In a brace hinge, the forearm bar is clamped to the end of the pivot. The part that clamps it also has to run as the hinge's inner bearing. All heights are from the bar's inner face, toward the arm.

- The pivot ends in a 7 mm square with 1.5 mm corner radii, standing 1.2 mm proud. It must centre this part.
- An M4 × 10 countersunk screw (ISO 10642, head 8.96 mm) goes into the pivot and pulls with 3,000 N.
- A fixed plate of anodised aluminium with a 14 mm bore lies from 0.5 to 2.5 mm. It must be held on, yet turn freely when the screw is tight. A loose washer with a 14.3 mm bore fills the gap from 0 to 0.5 mm.
- A pad covers everything at 4.5 mm, and the ring that carries it has a 20 mm bore.
- Side load at the plate: up to 700 N.
- The hinge is greased but not sealed.
- Needed each year: 1,000.

The screw must clamp the bar hard and leave the plate free. The journal is therefore 2.7 mm long, 0.2 mm more than the plate's far face. The end of the journal lands on the bar, and the 18 by 1.7 mm flange never pinches the plate.

The journal is 13.92 mm in diameter, for 0.08 mm of play in the bore. A side load of 700 N bears with 700/(13.92 × 2) = 25 MPa. Greased brass runs well on the plate's anodised bore and turns cleanly. The bar is bare aluminium, which corrodes against brass where sweat gets in, so the grease must cover the bar's face under the collar too.

The pivot's square measures 8.66 mm over its rounded corners. A round seat, 8.7 mm wide and 1.5 mm deep, centres on those corners and needs no broaching. From the other side, a 9 mm countersink takes the screw head flush. The whole collar ends at 4.4 mm, just under the pad. Journal, clamping face and seat are turned in one chucking, so they run true to each other.

The model, in CadQuery:

```python
"""Pivot collar."""

import cadquery as cq

PLATE_T = 2
WASHER_T = 0.5
BACK_Z = -WASHER_T - PLATE_T
KEY_SEAT = (8.7, 1.5)
BUSH_D = 14
END_PLAY = 0.2  # between the plate and the collar's flange
COLLAR_FIT, COLLAR_FLANGE, COLLAR_BORE, COLLAR_SINK = 0.08, (18, 1.7), 4.5, 9  # for ISO 10642 M4
COLLAR_LENGTH = END_PLAY - BACK_Z
LEAD_IN = 0.3


def turned(points):
    """A half section (radius, z), turned about Z."""
    return cq.Workplane("XZ").polyline(points).close().revolve(360, (0, 0, 0), (0, 1, 0))


r, (flange, t) = (BUSH_D - COLLAR_FIT) / 2, COLLAR_FLANGE
collar = (
    turned([(0, 0), (r - LEAD_IN, 0), (r, LEAD_IN), (r, COLLAR_LENGTH), (flange / 2, COLLAR_LENGTH),
            (flange / 2, COLLAR_LENGTH + t - LEAD_IN), (flange / 2 - LEAD_IN, COLLAR_LENGTH + t), (0, COLLAR_LENGTH + t)])
    .faces(">Z").workplane(origin=(0, 0, 0))
    .cskHole(COLLAR_BORE, COLLAR_SINK, 90)
    .faces("<Z").workplane(origin=(0, 0, 0))
    .hole(*KEY_SEAT)
)

result = collar
```
